A six-legged motion platform stands on three floor plates; please design that plate, 15 a year, for a dry hall. Datum: the machine's centre, Y outward along the plate's centre line.

Two leg feet, ovals of 190 × 204 mm, sit on top at X ±149, Y 1,456, each turned 20.6° with its outer end toward the centre line. In a foot's own axes, four M12 screws lie 6 mm outward and 34 mm inward, 68 mm to each side, and reach 23 mm into the plate. Its 12 mm dowels lie 72 mm outward and 80 mm inward.

Two tie beams run at 30° to Y, 1,100 mm from the centre. Each has M8 screws in a row 990 mm from the centre, at 830, 910, 990 and 1,070 mm from the beam's middle, and an 8 mm dowel at 1,140. An 85 mm post screws in at Y 1,285 with M16.

Each leg pushes or pulls 51 kN, 21.7° from upright. M20 floor anchors hold 40 kN each.

The plate spreads two leg forces into the floor and gives threads to everything above. I mill it from 30 mm 6061 plate: the M12 screws reach 23 mm in, so full threads fit with 7 mm to spare.

Two legs pulling together lift 2 × 51 × cos 21.7° = 95 kN. Six anchors would bear about 16 kN each if evenly loaded, but the one between the feet takes some 46% of the lift. That is 24 kN when both legs pull 28 kN against their brakes, and about 43 kN when they pull 51: 3 over its 40. Before the plate is made, that anchor must be changed for one that holds 50 kN; an M20 bonded deeper fits the same hole. Two of the 22 mm holes stand on the centre line, at Y 1,205 and 1,440, the second right between the feet. The others are at X ±310, Y 1,172 and X ±275, Y 1,562.

Wings at both sides reach 20 mm past the beams' centre lines, so that the beams rest on the plate. Underneath, pockets 24 mm deep leave a 6 mm skin and save mass. The plate stays solid under the feet, but for up to 7 mm at their rims, between them, and round anchors and threads. Pocket corners are R11, for a stout end mill.

CAD program (CadQuery, mm):

```python
"""Corner plate. The origin is the machine's centre, at the plate's underside; outward is -Y here, so the brief's Y has its sign changed."""

from math import cos, radians, sin, tan
import cadquery as cq

PLATE_T = 30  # top plate and corner plates
JOINT_LIFT = 150  # from a plate's inner face to the centre of a cross
FOOT_X, FOOT_Y = 170, 1400  # lower cross: beside and along the corner's centre line
LEAN, SPLAY = 21.7, 20.6  # a leg's angle from upright; its heading from the corner's centre line
SIDES = (1, -1)
FOOT_BOLTS, FOOT_DOWELS = [(x, side * 68) for x in (6, -34) for side in SIDES], [(72, 0), (-80, 0)]  # on the slanted face
DOWEL_D = 12
POCKET_R = 11
TOP_ROUND = 12
OUTER_Y, OUTER_X, INNER_Y, INNER_X, CHEEK_Y = 1603, 428, 1126, 378, 1500
WING_AT = 1120  # the plate reaches so far under the beam
SHOE_ROW, SHOE_BOLTS, SHOE_DOWEL, SHOE_DOWEL_D = 990, (830, 910, 990, 1070), 1140, 8
ANCHORS, ANCHOR_D = [(0, -1205), (0, -1440), *[(side * x, -y) for side in SIDES for x, y in ((310, 1172), (275, 1562))]], 22
POST_Y = 1285
HOLLOW_DEEP = 24  # pockets under a corner plate, which stays solid under the blocks (but for up to 7 at their rims), between them, and round anchors and threads
MIDDLE_HOLLOWS = [[(110, 1587), (110, 1555), (55, 1504)], [(55, 1408), (130, 1352), (130, 1320)]]  # half of each
SIDE_HOLLOWS = [[(150, 1320), (150, 1345), (232, 1395), (252, 1470), (276, 1470), (362, 1320)], [(455, 1225), (315, 1468), (315, 1587), (412, 1587), (412, 1496), (555, 1247), (517, 1225)],
                [(30, 1220), (30, 1306), (370, 1306), (420, 1220)], [(30, 1142), (30, 1205), (272, 1205), (272, 1142)]]


def turn(point, angle):
    c, s = cos(radians(angle)), sin(radians(angle))
    return (point[0] * c - point[1] * s, point[0] * s + point[1] * c)


def on_beam(across, along, side=1):
    """A point by the beam on that side of the front corner; along counts from the beam's middle toward the corner."""
    x, y = turn((across, -along), -30)
    return (side * x, y)


WING_ALONG = INNER_Y * cos(radians(30)) - INNER_X / 2  # where a corner plate begins, along the beam


def under(spots):
    """Where the holes of the two foot blocks lie in their plate."""
    points = []
    for side in SIDES:
        for x, y in spots:
            dx, dy = turn((JOINT_LIFT * tan(radians(LEAN)) + x, y), -90 - side * SPLAY)
            points.append((side * FOOT_X + dx, -FOOT_Y + dy))
    return points


def mirrored(half):
    return [(-x, y) for x, y in half[::-1]]


def corner_outline():
    half = [(OUTER_X, -OUTER_Y), (OUTER_X, -CHEEK_Y), on_beam(WING_AT, WING_ALONG), (INNER_X, -INNER_Y)]
    return cq.Sketch().polygon([*half, *mirrored(half), half[0]]).vertices().fillet(TOP_ROUND)


def corner_hollows():
    plan = cq.Sketch()
    for outline in [*[half + mirrored(half) for half in MIDDLE_HOLLOWS], *SIDE_HOLLOWS, *map(mirrored, SIDE_HOLLOWS)]:
        plan = plan.polygon([(x, -y) for x, y in [*outline, outline[0]]])
    return plan.vertices().fillet(POCKET_R)


hollows = cq.Workplane("XY").placeSketch(corner_hollows()).extrude(HOLLOW_DEEP)

result = (
    cq.Workplane("XY")
    .placeSketch(corner_outline())
    .extrude(PLATE_T)
    .cut(hollows)
    .faces(">Z")
    .workplane(origin=(0, 0, PLATE_T))
    .pushPoints(under(FOOT_BOLTS))
    .hole(12)
    .pushPoints(under(FOOT_DOWELS))
    .hole(DOWEL_D)
    .pushPoints(ANCHORS)
    .hole(ANCHOR_D)
    .pushPoints([on_beam(SHOE_ROW, along, side) for side in SIDES for along in SHOE_BOLTS])
    .hole(8)
    .pushPoints([on_beam(SHOE_ROW, SHOE_DOWEL, side) for side in SIDES])
    .hole(SHOE_DOWEL_D)
    .pushPoints([(0, -POST_Y)])
    .hole(16)
)
```
